- Links a steering servo to the nose-wheel fork of a model cart.
- Servo end: a swivelling screw clamp, 5 mm across, with a 1.6 mm cross hole for 1.5 mm wire.
- Fork end: a 1.6 mm hole in an ear 2 mm thick, countersunk to 2.6 mm on both sides. The hole is parallel to the clamp's swivel axis.
- With the wheel straight, the ear's hole is 47.4 mm ahead of the clamp's centre, and the ear's middle is 4.5 mm below the clamp's cross hole.
- Pushes and pulls with up to 9 N while the fork turns 26 degrees each way.
- The straight-ahead setting is made at the clamp.
- 150 needed a year.

The clamp fixes the wire at 1.5 mm, and stainless spring steel 301 lets it spring a little under a knock. Over 47.4 mm it would buckle at about 200 N, against 9 N in use.

A Z-bend holds it in the ear without a clip. The step is 9 mm, twice the height difference, so the ear sits at its middle. Two bends of 3 mm radius leave 3 mm of straight wire for the 2 mm ear. The push acts 4.5 mm off the wire's line: 40 N mm on 0.33 mm³, or about 120 MPa, which is low for spring steel.

At the other end the wire stays straight and runs 7 mm past the clamp's centre. This spare length allows the wheel to be set straight.

The model, in CadQuery:

```python
"""Pushrod."""

import math

import cadquery as cq

KINGPIN_X = 63
EAR_Y = 23.5
ROD_D = 1.5
ROD_OVER = 7
STEER_X = 16
STEER_HORN = 17
ROD_BEND = 3
ROD_STEP = 9
ROD_TAIL = 6
ROD_RUN = math.hypot(KINGPIN_X - STEER_X, STEER_HORN - EAR_Y)

# straight through the clamp, with a Z-bend in the fork's ear
path = (
    cq.Workplane("XZ")
    .moveTo(-ROD_OVER, 0)
    .lineTo(ROD_RUN - ROD_BEND, 0)
    .tangentArcPoint((ROD_RUN, -ROD_BEND), relative=False)
    .lineTo(ROD_RUN, -ROD_STEP + ROD_BEND)
    .tangentArcPoint((ROD_RUN + ROD_BEND, -ROD_STEP), relative=False)
    .lineTo(ROD_RUN + ROD_TAIL, -ROD_STEP)
)

rod = cq.Workplane("YZ", origin=(-ROD_OVER, 0, 0)).circle(ROD_D / 2).sweep(path)

result = rod
```
